- Carries the encoder that reads a gantry's angle from its main gear.
- Datum: the stand plate's rear face, and the encoder's axis, 240 mm beside the gantry axis.
- Stand plate: a 62 mm hole on the encoder's axis, and M5 threads 48 mm above and below it.
- Encoder: 0.45 kg, body 58 mm in diameter, which sits in that hole. Its flange lies level with the stand's face, with a 36 mm spigot 10 mm long and three M4 threads on a 48 mm circle, one of them at the top.
- The encoder's pinion has its hub 11 mm behind the stand's face.
- The depth of mesh with the gear must be adjustable a little, sideways.
- Indoors, near greased gears. 40 a year.

With less than half a kilogram to hold, a flat plate is enough. It's laser-cut from 4 mm S235 and zinc-plated, with no bends or machining.

At 72 x 116 mm it covers the 62 mm hole with 5 mm to spare at each side and leaves 10 mm beyond the M5 screws. The thickness keeps it 7 mm clear of the pinion's hub.

The centre hole is 36.4 mm, so the encoder's spigot locates it within 0.2 mm. Three 4.5 mm holes take its screws. The two fixing holes are 5.5 mm for M5, which lets the plate shift 0.25 mm toward or away from the gear before it's tightened. That sets the backlash.

The part in build123d (millimetres):

```python
"""Encoder plate."""

import math
from build123d import *

Z = Vector(0, 0, 1)
CUT = Mode.SUBTRACT
MIDDLE = [(0, 0)]


def both(half):
    return (-half, half)


def grid(us, vs):
    return [(u, v) for u in us for v in vs]


def circle_of(count, diameter, start=0):
    turns = [math.radians(start + 360 * k / count) for k in range(count)]
    return [(diameter / 2 * math.cos(a), diameter / 2 * math.sin(a)) for a in turns]


CLEAR = {3: 3.4, 4: 4.5, 5: 5.5, 6: 6.6, 8: 9, 10: 11, 12: 13.5, 16: 17.5, 20: 22}  # ISO 273 medium
ENCODER_SCREWS = circle_of(3, 48, 90)
ENCODER_PLATE_T, ENCODER_PLATE_SCREWS = 4, grid([0], both(48))


def across(axis, level):
    plane = Plane.YZ if axis.X else Plane.XZ if axis.Y else Plane.XY
    return plane.offset(-level if axis.Y else level)


def outline(corners):
    """A polygon; a third number rounds that corner."""
    with BuildSketch() as shape:
        Polygon(*[c[:2] for c in corners][:: 1 if sum(a[0] * b[1] - a[1] * b[0] for a, b in zip(corners, [*corners[1:], corners[0]])) > 0 else -1], align=None)
        for u, v, radius in (c for c in corners if len(c) == 3):
            fillet(shape.vertices().sort_by_distance((u, v, 0))[0], radius)
    return shape.sketch


def pad(axis, span, sketch, mode=Mode.ADD):
    extrude(across(axis, min(span)) * sketch, amount=abs(span[1] - span[0]), dir=axis, mode=mode)


def prism(axis, span, corners, mode=Mode.ADD):
    pad(axis, span, outline(corners), mode)


def slab(axis, span, us, vs, radius=0, mode=Mode.ADD):
    corners = [(us[0], vs[0]), (us[1], vs[0]), (us[1], vs[1]), (us[0], vs[1])]
    prism(axis, span, [(*c, radius) for c in corners] if radius else corners, mode)


def rod(axis, span, diameter, places=MIDDLE, mode=Mode.ADD):
    with BuildSketch() as rounds:
        with Locations(*places):
            Circle(diameter / 2)
    pad(axis, span, rounds.sketch, mode)


def holes(axis, span, diameter, places=MIDDLE):
    rod(axis, span, diameter, places, CUT)


through = (0, ENCODER_PLATE_T)
with BuildPart() as plate:
    slab(Z, through, both(36), both(58), 6)
    holes(Z, through, 36.4)
    holes(Z, through, CLEAR[4], ENCODER_SCREWS)
    holes(Z, through, CLEAR[5], ENCODER_PLATE_SCREWS)

result = plate.part
```
